- Carries a stepper motor in line with a ball screw, and encloses the coupling between them.
- Datum: the outer face of the axis's end cap, 41 mm square, with a centring bore 25 mm across and 2 mm deep.
- Four M5 threads in that face on a 27 mm square; 50 mm screws come from the motor side.
- The motor's adapter plate stands 38 mm from the datum. It has a 24 mm centring bore, at least 2 mm deep, and takes up 3 mm of each screw.
- Coupling: 20 mm across, from 7 to 37 mm. Its clamp screws sit at 12 and 32 mm, 6 mm to either side of the axis (seen from the motor, the first on the right, the second on the left), and are tightened from above after assembly.
- Load: a 1.4 kg motor, 134 mm long, overhanging; torque up to 1.2 N m.
- Dust and splashes; 600 a year.

What matters here is that the two shafts line up, so each end gets a round spigot: 24.95 mm into the cap and 23.95 mm into the plate, both with 0.05 mm of play. The cap's spigot is 1.8 mm long in a 2 mm bore, so the flat faces meet first.

I mill it from 6061 block; 600 a year doesn't repay a casting die. The outside repeats the cap's 41 mm square. A 21.6 mm bore clears the coupling by 0.8 mm all round. Four 5.5 mm holes let the long screws clamp plate, housing and cap in one stack, 41 mm of grip with 9 mm left for thread.

Two 8 mm holes from above reach the clamp screws. They leave only about 1 mm to the bolt holes beside them, which carry no pressure. Rubber-like plugs shut them afterwards.

CAD program (build123d, mm):

```python
"""Screw coupling housing. z = 0 is the face on the end cap; z points at the motor, y up."""

import math
from collections import namedtuple
from build123d import *

Y = Vector(0, 1, 0)
Z = Vector(0, 0, 1)
Holes = namedtuple("Holes", "kind d depth way at")
PITCH = {3: 0.5, 4: 0.7, 5: 0.8, 6: 1, 8: 1, 24: 1}  # M8 and M24 are fine threads
POINT, LEAD_IN, RUN_OUT = 140, 0.5, 1.75  # drill point; chamfer of seats and spigots; pitches of drilled hole under a tap


def grid(a, b):
    return [(u, v) for u in a for v in b]


def both(v):
    return (-v, v)


SLIM_PORTS = grid(both(13.5), both(13.5))
CAP_W, CAP_R, CAP_T = 41, 4, 22
CAP_PILOT_D, CAP_PILOT_H, CAP_SPIGOT_H = 25, 2, 1.8
COUPLING_L = 30
COUPLING_HUB = 10
COUPLING_ROOM = 21.6
PLATE_PILOT_D = 24
PLATE_PILOT_H = 2
PILOT_PLAY = 0.05
SCREW_HOUSING_L, SCREW_COUPLING_X, KEY_HOLE_D = 38, -29, 8
SCREW_HOUSING_HOLES = [Holes("through", COUPLING_ROOM, SCREW_HOUSING_L + CAP_PILOT_H + PLATE_PILOT_H, Z, [(0, 0, -CAP_PILOT_H)]),
                       Holes("through", 5.5, SCREW_HOUSING_L, Z, [(x, y, 0) for x, y in SLIM_PORTS])]
SCREW_KEY_HOLES = Holes("flat", KEY_HOLE_D, CAP_W / 2 - 4, -Y, [(s * 5.8, CAP_W / 2, -SCREW_COUPLING_X - CAP_T + COUPLING_L / 2 - s * COUPLING_HUB) for s in both(1)])


def point_length(d):
    return d / 2 / math.tan(math.radians(POINT / 2))


def drilled(h):
    """Diameter and depth of the hole that is drilled for h."""
    if h.kind == "tap":
        return h.d - PITCH[h.d], h.depth + RUN_OUT * PITCH[h.d]
    return h.d, h.depth


def half_section(profile):
    with BuildSketch(Plane.XZ) as sketch:
        Polygon(*profile, align=None)
    return sketch.sketch


def turned(profile):
    """A solid of revolution about z, from (radius, z) corners."""
    with BuildPart() as part:
        revolve(half_section(profile), Axis.Z)
    return part.part


def cut(*sets):
    """Cuts sets of holes into the part that is being built."""
    for h in sets:
        r, (core, deep) = h.d / 2, drilled(h)
        side = {"sink": [(r, 0), (r - h.depth, h.depth)], "bore": [(r + LEAD_IN, 0), (r, LEAD_IN), (r, h.depth)]}.get(h.kind, [(r, 0), (r, h.depth)])
        if h.kind == "tap":
            side += [(core / 2, h.depth), (core / 2, deep)]
        pointed = h.kind in ("tap", "blind", "ream") and core < 20
        tool = turned([(0, 0), *side, (0, deep + pointed * point_length(core))])
        with Locations(*[Plane(p, z_dir=h.way).location for p in h.at]):
            add(tool, mode=Mode.SUBTRACT)


def along_z(sketch, z0, z1, mode=Mode.ADD):
    extrude(Plane.XY.offset(z0) * sketch, z1 - z0, dir=Z, mode=mode)


def rounded(w, h, r, at=(0, 0)):
    with BuildSketch() as sketch:
        with Locations(at):
            RectangleRounded(w, h, r) if r else Rectangle(w, h)
    return sketch.sketch


def spigot_profile(d, h):
    return [(0, 0), (d / 2, 0), (d / 2, h - LEAD_IN), (d / 2 - LEAD_IN, h), (0, h)]


def spigot(d, h, at, way):
    with Locations(Plane(at, z_dir=way).location):
        add(turned(spigot_profile(d, h)))


with BuildPart() as part:
    along_z(rounded(CAP_W, CAP_W, CAP_R), 0, SCREW_HOUSING_L)
    spigot(CAP_PILOT_D - PILOT_PLAY, CAP_SPIGOT_H, (0, 0, 0), -Z)
    spigot(PLATE_PILOT_D - PILOT_PLAY, PLATE_PILOT_H, (0, 0, SCREW_HOUSING_L), Z)
    cut(*SCREW_HOUSING_HOLES, SCREW_KEY_HOLES)

result = part.part
```
